- Marks the top of a small servo used in radio-controlled cars.
- It lies in a flat, square-cornered recess of 9.7 x 5.8 mm, 0.15 mm deep, in glass-filled nylon.
- It must not stand above the recess, where fingers and tools would catch its edge.
- It is placed by hand as the last step of assembly, without a fixture.
- Dry dust, greasy hands, -10 to 50 °C; no mechanical load.
- 30,000 a year.

Grease and handling rule out paper, so the label is self-adhesive PET film, cut on a rotary label press with an etched flexible die. That holds the outline within about 0.1 mm, so the largest label is 9.6 x 5.7 mm and still goes into the recess. A steel-rule die can be 0.25 mm out, which is more than the 0.2 mm that the recess has to spare. At 0.1 mm thick it lies 0.05 mm below the rim of the recess, out of reach of a passing finger.

The outline is 9.5 x 5.6 mm. That leaves 0.1 mm all round when centred, enough to place it by hand without an edge riding up the wall. The recess itself is the guide.

Its corners have a 1.0 mm radius although the recess is square. A sharp corner is the first place where film lifts, and rounded ones also stay clear of the recess corners if the label goes in slightly turned.

The part in build123d (millimetres):

```python
"""Label."""

from build123d import *

LABEL_W = 9.5
LABEL_L = 5.6
LABEL_R = 1.0
LABEL_T = 0.1

with BuildPart() as label:
    with BuildSketch():
        RectangleRounded(LABEL_W, LABEL_L, LABEL_R)
    extrude(amount=LABEL_T)

result = label.part
```
